The lid of a transport container needs a flat inner face that closes the bin and carries its seal.

Dimensions are from the bin's centre, seen from above:

- The lid offers four screw bosses at x = ±110, y = ±170, for 2.9 mm tapping screws. The two at y = +170, on the hinge side, end 3 mm higher: the hinges' bracket, 3 mm thick, lies between them and this part.
- A self-adhesive silicone lip seal goes round the underside. Its lip ends 1 mm inside this part's edge.
- The lip must land on the bin's flat rim. The rim begins at the opening, 316 × 429 mm, and ends at 323 × 460 mm with 30 mm corners.
- Two loose partition boards end 4 mm below, and must not be able to leave their slots.
- A UV-C lamp shines on the face from inside the bin, and the face is wiped with disinfectant.

500 are needed a year.

The seal's landing sets the outline. At 322 × 440 mm the lip ends at 320 × 438. Across the bin that is 2 mm outside the opening and 1.5 mm inside the rim's edge, so it is centred on a narrow strip. The 30 mm corners follow the rim's.

UV-C light ages a bare plastic face, which yellows and turns brittle. Aluminium sheet stands it, blocks it, and wipes clean with alcohol or a neutral disinfectant. Chlorine bleach pits the bare metal, so it must be kept off this face, or wiped off with clean water as soon as its contact time is over. At 1.5 mm it is stiff enough between four screws to stop a board that jumps, and still light on a lid that is lifted by hand.

The part stays flat, with four 3.4 mm holes and no folds, so one laser cut makes it, with no tool to pay for. A flat face also gives the adhesive seal an unbroken seat.

CAD program (build123d, mm):

```python
"""Lid skin."""

from functools import cache
from build123d import *

BOTH = (-1, 1)
CLEAR = {3: 3.4, 4: 4.5, 5: 5.5, 6: 6.6, 8: 9, 10: 11}  # ISO 273 clearance holes
BACKING_T = 3
SKIN, SKIN_R, SKIN_Z = (322, 440, 1.5), 30, 457  # inner skin
SKIN_SCREWS = (110, 170)


def grid(x, y):
    """Four places, mirrored both ways."""
    return [(sx * x, sy * y) for sx in BOTH for sy in BOTH]


def skin_bosses():
    """The inner skin's screws as (x, y, z of the boss's end); the rear ones hold the hinges' bracket too."""
    return [(x, y, SKIN_Z + SKIN[2] + BACKING_T * (y > 0)) for x, y in grid(*SKIN_SCREWS)]


@cache
def make_lid_skin():
    with BuildPart() as skin:
        with BuildSketch():
            RectangleRounded(*SKIN[:2], SKIN_R)
            with Locations(*[(x, y) for x, y, _ in skin_bosses()]):
                Circle(CLEAR[3] / 2, mode=Mode.SUBTRACT)
        extrude(amount=SKIN[2])
    return skin.part


result = make_lid_skin()
```
